Five solder pins must stand insulated in the bore of a 48 V motor's stator, so that its winding leads can be soldered in the open and a circuit board fitted later. Measured from the stack's rear face and from the motor's axis, the bore is 60 mm with a round key of 4.94 mm centred at 31.5 mm; three 2 mm pins stand 24.2 mm off the axis, one in the middle and one 4.5 mm to each side, and two 0.8 mm pins stand at 27.6 mm, 2.25 mm to each side, all 10 mm long with rear ends 5.3 mm behind the stack. Leads 1.6 mm thick cross 1.4 mm behind the stack, the whole slides down a slot 13.6 mm wide that runs from 20.6 to 31.4 mm off the axis, and it sees soldering heat and 120 °C beside the winding; 1,200 a year.

Soldering heat rules out most thermoplastics. Phenolic laminate insulates, doesn't melt and mills cleanly from plate, with no mould to pay for at 1,200 a year.

The body reaches 6 mm into the bore and follows its curve, with a 5 mm groove over the key to place it. Behind it, a head 0.6 mm thick overlaps the stack by 0.8 mm and sets the depth, while staying under the crossing leads. The 13 mm width leaves 0.3 mm on each side in the slot.

Blind holes, 5.3 mm deep and 0.05 mm over the pins, hold about half of each pin in glue. Their equal depth sets all five pin ends to one height for the board. About 0.9 mm of laminate closes the larger holes, and 1.0 mm remains beside the outer ones.

The model, in OpenSCAD:

```openscad
/*
Terminal block.

z runs to the front along the motor's axis, from 11.9 mm behind the stack's rear face, which is at STACK_Z.
The pins and their key lie on +y, the key at -KEY_Y.
*/

$fn = 96;

eps = 0.01;

GLUE = 0.06;  // room for adhesive, on the diameter
POINT = 140;  // drill point
BOARD_SEAT = 8.6;
STATOR_BORE = 60;
STACK_Z = 11.9;
KEY_D = 5;
KEY_Y = -31.5;
BOARD_T = 1.2;
BOARD_TOP = BOARD_SEAT - BOARD_T;
LEG_PROUD = 0.8;
PHASE_PINS = [for (x = [-4.5, 0, 4.5]) [x, 24.2]];
PHASE_PIN_D = 2;
SENSE_PINS = [for (x = [-2.25, 2.25]) [x, 27.6]];
SENSE_PIN_D = 0.8;
TERMINAL_LENGTH = 10;
TERMINAL_GLUE = 0.05;
TERMINAL_Z = BOARD_TOP - LEG_PROUD;
BLOCK_WIDTH = 13;
BLOCK_FROM = 21.4;
BLOCK_TO = 30.8;
BLOCK_ROUND = 2.2;
BLOCK_HEAD = 11.3;  // its head stops on the stack
BLOCK_END = 17.9;

// A hole that goes up from z = 0, with a drill point at its end.
module drilling(d, depth) {
    tip = d / 2 / tan(POINT / 2);
    rotate_extrude()
        polygon([[0, -eps], [d / 2, -eps], [d / 2, depth], [0, depth + tip]]);
}

module terminal_head_outline() {
    translate([-BLOCK_WIDTH / 2, BLOCK_FROM])
        offset(r = BLOCK_ROUND)
            offset(delta = -BLOCK_ROUND)
                square([BLOCK_WIDTH, BLOCK_TO - BLOCK_FROM]);
}

// What the stator's bore and the key take from the block in front of its head.
module terminal_block_relief() {
    difference() {
        translate([-BLOCK_WIDTH, BLOCK_FROM])
            square([2 * BLOCK_WIDTH, 2 * (BLOCK_TO - BLOCK_FROM)]);
        circle(d = STATOR_BORE - GLUE, $fn = 360);
    }
    translate([0, -KEY_Y])
        circle(d = KEY_D);
}

module terminal_holes(play) {
    depth = TERMINAL_Z + TERMINAL_LENGTH - BLOCK_HEAD;
    for (p = PHASE_PINS)
        translate([p[0], p[1], BLOCK_HEAD])
            drilling(PHASE_PIN_D + play, depth);
    for (p = SENSE_PINS)
        translate([p[0], p[1], BLOCK_HEAD])
            drilling(SENSE_PIN_D + play, depth);
}

difference() {
    translate([0, 0, BLOCK_HEAD])
        linear_extrude(BLOCK_END - BLOCK_HEAD)
            terminal_head_outline();
    translate([0, 0, STACK_Z])
        linear_extrude(BLOCK_END - STACK_Z + eps)
            terminal_block_relief();
    terminal_holes(TERMINAL_GLUE);
}
```
